- Target for an inductive safety sensor (range 15 mm, face 36 mm wide) that rides on a robot's track carriage. It reports the end of travel, and one edge is also the track's zero.
- Seat: a milled ledge 32 mm wide on the track beam, with a 5 mm ridge along its inner side. M10 threads stand every 350 mm along the ledge, 15 mm from the ridge.
- Datum: one of these threads, with plus toward the middle of the track. The sensor must switch at +195 mm. The carriage meets its buffers at +95 and can press on to +20, and the signal must hold all the way.
- The sensor's face passes 34 mm above the ledge.
- No load but knocks; wood dust.
- Two per track, 20 a year.

An inductive sensor wants steel, so this is a length of 30 × 25 mm S235 flat bar, sawn, drilled and zinc-plated. At 25 mm high it leaves a 9 mm gap, inside the 15 mm range. That range is rated on a steel plate 45 mm square, though, and a 30 mm bar is sensed from less far: before the bars are made, the sensor's data sheet must show that it switches surely at 9 mm on this width. Low button heads rise 5.5 mm and still pass 3.5 mm under the sensor.

The working edge lies 195 mm from the first hole. The signal needs only 175 mm of bar from there, but a single screw would let a knock swing the edge that sets zero. The bar therefore runs on to the next thread, 350 mm back, and 25 mm beyond it: 570 mm in all. Its long side lies against the ridge, which keeps it parallel to the track without dowels.

CAD program (CadQuery, mm):

```python
"""Limit bar. The datum thread is at x = y = 0, +y runs toward the middle of the track, and the ledge lies at z = 65."""

import cadquery as cq

CLEARANCE = {3: 3.4, 4: 4.5, 5: 5.5, 6: 6.6, 8: 9, 10: 11, 12: 13.5, 16: 17.5, 20: 22, 24: 26}

BEAM_TOP = 65
RACK_YS = range(-875, 876, 350)
CAM_BOX = (-15, 15, -375, 195, BEAM_TOP, BEAM_TOP + 25)  # met by the limit switch 100 before the buffers; the near one's edge is the track's zero
CAM_SCREWS = [(0, -RACK_YS.step), (0, 0)]

x0, x1, y0, y1, z0, z1 = CAM_BOX

block = (
    cq.Workplane("XY", origin=(x0, y0, z0))
    .box(x1 - x0, y1 - y0, z1 - z0, centered=False)
    .faces(">Z")
    .workplane(origin=(0, 0, z1))
    .pushPoints(CAM_SCREWS)
    .hole(CLEARANCE[10])
)

result = block
```
